On top of a mower's left cage rail, a steel tube of 30 mm diameter, a hand lever works the engine's decompressor through a cable. It needs a fixed pivot 25 mm above the rail's axis. The lever is 26 mm wide, has a slot 5.6 mm wide along its middle for whatever holds it, and turns on an M6 bolt through 30°. The hand pulls up with as much as 100 N, 190 mm from the pivot. At the end of its travel the lever's heel bears on the rail 10 mm beyond the pivot, so the pivot is drawn upward with about 2 kN. It stands in the open. 300 are needed a year.

The lever's slot leaves room for one thin plate on the rail's crest. A 5 mm plate has 0.3 mm of play on each side, so the lever is guided without binding after coating. It is laser cut from S235 and welded on edge along the tube.

The foot is 24 mm long and the plate tapers to 16 mm at the top, 33 mm above the rail's axis, with 6 mm corners. The 6.6 mm hole for the M6 bolt sits 25 mm up. Beside it 13 mm of width remains, so 2 kN gives 2,000 / (13 × 5) = 31 MPa.

The foot reaches 12 mm beyond the pivot, so the lever's heel lands close beside the plate, just where a weld along the whole foot would lie. A 3 mm fillet there would stop the lever at about half of its 30°. So the weld is limited to 3 mm fillets along the 10 mm of each flank nearest the handle, where they stay 1 mm below the lever, and across both ends, no wider than the plate. These 30 mm of weld, 2.1 mm thick in the throat, carry 2 kN at 2,000 / (30 × 2.1) = 32 MPa on average, and about 70 MPa at the heel's end.

CAD program (build123d, mm):

```python
"""Lever lug. x runs back along the rail from its front bend, y up from the rail's axis; z = 0 is the middle of the plate."""

from build123d import *

CLEAR = {3: 3.4, 4: 4.5, 5: 5.5, 6: 6.6, 8: 9, 10: 11, 12: 13.5, 16: 17}  # clearance holes, ISO 273
TUBE_D = 30
LEVER_PIVOT = (160, 25)
LEVER_LUG_T = 5


def outline(corners):
    """A face from corners (x, y) or (x, y, radius)."""
    face = Face(Wire.make_polygon([c[:2] for c in corners]))
    for x, y, radius in (c for c in corners if len(c) == 3):
        face = face.fillet_2d(radius, [face.vertices().sort_by_distance((x, y, 0))[0]])
    return face if face.normal_at().Z > 0 else -face


def holes(points, d):
    with Locations(*points):
        Circle(d / 2, mode=Mode.SUBTRACT)


s, h = LEVER_PIVOT
# Weld: 3 mm fillets across both ends of the foot, no wider than the plate, and on each flank from s - 12 to s - 2 only; the lever's heel lands beside the rest
with BuildPart() as lug:
    with BuildSketch():
        add(outline([(s - 12, TUBE_D / 2), (s + 12, TUBE_D / 2), (s + 8, h + 8, 6), (s - 8, h + 8, 6)]))
        holes([LEVER_PIVOT], CLEAR[6])
    extrude(amount=LEVER_LUG_T / 2, both=True)

result = lug.part
```
